Three drawer latches in a hospital robot hang on one upright member, which spans two level cross rails behind the drawers. Datum: the lower cross rail's fixing.

- Cross rails: 25 mm high, one M5 thread each, at 0 and 580 mm. The member lies on the side of them away from the drawers.
- Latches: each bolts to the member's side face with two M5 screws in line, at 100 and 40, 310 and 250, and 520 and 460 mm. The upper of each pair is the hook's pivot.
- Load: somebody tugs a locked drawer with 300 N. The hook passes this on at its pivot's height, toward the cross rails, 17.6 mm out from the side face.
- A latch must not tilt noticeably under that load.
- One per robot, 200 a year.

The tug bends this member between the cross rails, and the middle latch is the worst: 300 × 310 × 270 / 580 = 43 N m. I take 25 × 12 mm flat bar in 6061-T6 and set it on edge, with the 25 mm in the direction of the pull. That gives 35 MPa and about 1.1 mm of bend. Laid flat, the same bar would bend nearly 5 mm.

The pull lies 17.6 mm beside the bar, so its end screws must keep it from rolling on the cross rails: 269 × 17.6 / 6 = 790 N at worst, little for M5. They pass through the 25 mm depth in 5.5 mm holes. The hook's offset twists the bar with 300 × 23.6 mm = 7 N m, about 8 MPa.

The latch screws are tapped straight through the 12 mm thickness, which gives the screws about two diameters of thread and needs no nuts. Those holes run along the bar's neutral line, where they cost almost no strength. At 605 mm the bar ends flush with the cross rails. It is sawn, drilled and tapped.

CAD program (OpenSCAD, mm):

```openscad
// Latch rail. z = 0 is its lower end, 12.5 mm below the lower cross rail's fixing; DRAWER_ZS and CROSS_ZS are heights above the floor.

$fn = 96;
eps = 0.1;

CLEAR_5 = 5.5;  // ISO 273 clearance hole
DRAWER_PITCH = 210;
DRAWER_ZS = [for (k = [0:2]) 600 + k * DRAWER_PITCH];
BAR_W = 25;
CROSS_ZS = [480, 1060];
STRIKE_Z = -20;
LATCH_BAR_T = 12;
LATCH_SCREW_Z = -60;

LATCH_ZS = [for (z = DRAWER_ZS) z + STRIKE_Z];
LATCH_BAR_Z = CROSS_ZS[0] - BAR_W / 2;
LATCH_BAR_L = CROSS_ZS[1] - CROSS_ZS[0] + BAR_W;

module rail() {
    difference() {
        translate([-LATCH_BAR_T / 2, -BAR_W / 2, 0])
            cube([LATCH_BAR_T, BAR_W, LATCH_BAR_L]);

        for (z = CROSS_ZS)
            translate([0, 0, z - LATCH_BAR_Z])
                rotate([90, 0, 0])
                    cylinder(d = CLEAR_5, h = BAR_W + 2 * eps, center = true);

        for (z = LATCH_ZS, down = [0, LATCH_SCREW_Z])
            translate([0, 0, z + down - LATCH_BAR_Z])
                rotate([0, 90, 0])
                    cylinder(r = 2.5, h = LATCH_BAR_T + 2 * eps, center = true);
    }
}

rail();
```
